The trimming spindle of a robot stands off from the tool flange, so that the burr reaches past the workpiece. This part is the distance piece between them. Heights are from its lower end, on its axis.

- Below and above: flat plates 143 mm apart. Each is held by four M8 screws at (±20, ±20).
- On one side, a conduit clamp with two M6 screws, on the centreline at heights 23 and 75 mm.
- Cutting force: 100 N at the burr, 220 mm above the lower end and 243 mm out to one side.
- Every gram counts toward the robot's payload, and bending shows in the cut.
- Chips and dust; 1,500 a year.

Stiffness for little weight calls for a hollow section, and 6063-T6 profile gives one without milling. I saw 143 mm from an 80 × 80 mm profile with a 36 mm bore, four screw ports and two T-slots in each side.

The ports lie at (±20, ±20). They are tapped M8, 22 mm deep, at both ends, so neither end needs a welded or screwed-on foot.

At the lower end the cutting force gives 100 × 0.22 = 22 N m of bending and 100 × 0.243 = 24 N m of twist. With about 2.3 million mm⁴, the column itself bends by only microns.

The clamp's two M6 holes go into the solid strip between one side's slots. They are threaded 13 mm deep and stop short of the bore.

The model, in CadQuery:

```python
"""Tool column. Its axis is z, counted from the tool flange's face: the lower end is at z = 25, so take 25 off for the brief's heights."""

import math
import cadquery as cq

PITCH = {6: 1}
TAP_DRILL = {6: 5, 8: 6.8}


def grid(xs, ys):
    return [(x, y) for x in xs for y in ys]


def both(v):
    return -v, v


def mirrored(half):
    """An outline from its half on the +y side."""
    return [*half, *((x, -y) for x, y in reversed(half) if y)]


CLAMP_SPOTS = [(0, -26), (0, 26)]
COLUMN_FOOT = 25
COLUMN_TOP = 168
COLUMN_SIDE = 80
COLUMN_SPOTS = grid(both(20), both(20))
COLUMN_BORE = 36


def column_profile():
    """An 80 x 80 profile with two T-slots in each side and four screw ports."""
    half = COLUMN_SIDE / 2
    length = COLUMN_TOP - COLUMN_FOOT
    foot = cq.Workplane("XY", origin=(0, 0, COLUMN_FOOT))
    profile = (
        foot.box(COLUMN_SIDE, COLUMN_SIDE, length, centered=(True, True, False))
        .edges("|Z")
        .fillet(4)
    )
    slot = (
        foot.polyline(mirrored([(half + 1, 4), (half - 4, 4), (half - 4, 9), (half - 7, 9), (half - 12, 4)]))
        .close()
        .extrude(length)
    )
    for angle in (0, 90, 180, 270):
        for y in both(20):
            profile = profile.cut(slot.translate((0, y, 0)).rotate((0, 0, 0), (0, 0, 1), angle))
    bores = foot.circle(COLUMN_BORE / 2).extrude(length)
    ports = foot.pushPoints(COLUMN_SPOTS).circle(TAP_DRILL[8] / 2).extrude(length)
    return profile.cut(bores).cut(ports)


def blind_tap(size, depth):
    """A tapped hole's solid, sunk from the column's +y side at z = 0."""
    face = COLUMN_SIDE / 2
    pilot = TAP_DRILL[size] / 2
    # Depth of the drill's full diameter.
    drilled = depth + 2 * PITCH[size]
    point = pilot * math.tan(math.radians(20))
    return (
        cq.Workplane("XY")
        .polyline([
            (0, face),
            (size / 2, face),
            (size / 2, face - depth),
            (pilot, face - depth),
            (pilot, face - drilled),
            (0, face - drilled - point),
        ])
        .close()
        .revolve(360, (0, 0, 0), (0, 1, 0))
    )


column = column_profile()

# M8 taps in both ends
column = column.cut(cq.Workplane("XY", origin=(0, 0, COLUMN_FOOT)).pushPoints(COLUMN_SPOTS).circle(8 / 2).extrude(22))
column = column.cut(cq.Workplane("XY", origin=(0, 0, COLUMN_TOP)).pushPoints(COLUMN_SPOTS).circle(8 / 2).extrude(-22))

# M6 clamp taps in the +y side
clamp_tap = blind_tap(6, 13)
for x, z in CLAMP_SPOTS:
    column = column.cut(clamp_tap.translate((x, 0, 74 + z)))

result = column
```
